This part is the flexible wall of a vacuum coupling, 110 mm long between its end faces. Measure everything from the fixed end's face, x = 0.

The fixed flange reaches to x = 20 and the inner ring of the other end starts at x = 95.7. Both are bored to 89.4 mm. Each bore ends in a free-standing weld lip 0.4 mm wide, its top 1.5 mm inside the end face. A loose bolt ring with a 110.5 mm bore must slide over the whole flexible length.

It has to shorten 12 mm, lengthen 6 mm or tilt 6°, one at a time, for 5,000 strokes, with 200 N at most by hand. Air presses from outside at 1 bar, with 1e-9 mbar inside, and the pull on the ends may reach 1 kN. It is baked at 200 °C. Keep at least 80 mm of clear bore. Quantity: 300 a year.

Travel and hand force settle the wall. One ply of 0.15 mm 316L strip, about 0.14 mm after forming, in 11 folds 10 mm deep gives roughly 8 N/mm, so 12 mm takes under 100 N. Double the thickness would be eight times stiffer.

The folds have a 7 mm pitch and fill 75.5 of the 75.7 mm between the flanges. At 109 mm outside they pass the bolt ring with 0.75 mm to spare all round. The vacuum pull is π/4 × 99² × 0.101 = 780 N.

The strip is butt welded into a tube and hydroformed. Crests and roots have 0.7 mm radii with a short flat between.

Straight cuffs line both bores, and their rims are rolled over the lips at assembly for welding. This keeps the welds at least 12 mm from the flexing folds. Fatigue life is still to be tested.

The model, in build123d:

```python
"""Bellows, its axis along Z from the fixed end; z = 0 lies at x = 15.85 of the brief."""

from math import radians, tan
from build123d import *

LENGTH = 110  # face to face
FIXED_T = 20
SEAT_DEPTH = 14.3  # ISO 3669
BORE = 89
CREST_D = 109
PITCH = 7
FOLDS = 11  # the last lies inside the bolt ring
FOLD_DRAFT = 4  # of each side wall
FOLD_R = 0.7  # crests and roots keep a short flat between two of these radii
STRIP = 0.15  # one ply
WALL = 0.14  # the strip as thinned by forming
CUFF_D = BORE + 2 * STRIP
SOCKET_D = CUFF_D + 0.1  # slip fit
LIP_W, LIP_R = 0.4, 0.2
LIP_D = SOCKET_D + 2 * LIP_W
LIP_DEPTH = 1.5  # from each end face to the top of its weld lip
SEAT_X = LENGTH - SEAT_DEPTH
MIDDLE_X = (FIXED_T + SEAT_X) / 2
BELLOWS_X = MIDDLE_X - (FOLDS + 1) * PITCH / 2  # one pitch before the first crest

root, crest = (CUFF_D - WALL) / 2, (CREST_D - WALL) / 2
lean = (crest - root) / 2 * tan(radians(FOLD_DRAFT))
foot, top = PITCH / 4 + lean, PITCH / 4 - lean
fold = [(root, -foot), (crest, -top), (crest, top), (root, foot)]
folds = [(r, z + n * PITCH) for n in range(1, FOLDS + 1) for r, z in fold]
near, far = LIP_DEPTH - WALL / 2 - BELLOWS_X, LENGTH - LIP_DEPTH + WALL / 2 - BELLOWS_X
rim_r = LIP_R + SOCKET_D / 2 - root
with BuildPart() as bellows:
    with BuildSketch(Plane.XZ):
        with BuildLine():
            FilletPolyline((LIP_D / 2, near), (root, near), *folds, (root, far), (LIP_D / 2, far),
                           radius=[rim_r, *[FOLD_R] * len(folds), rim_r])
        trace(line_width=WALL)
    revolve(axis=Axis.Z)

result = bellows.part
```
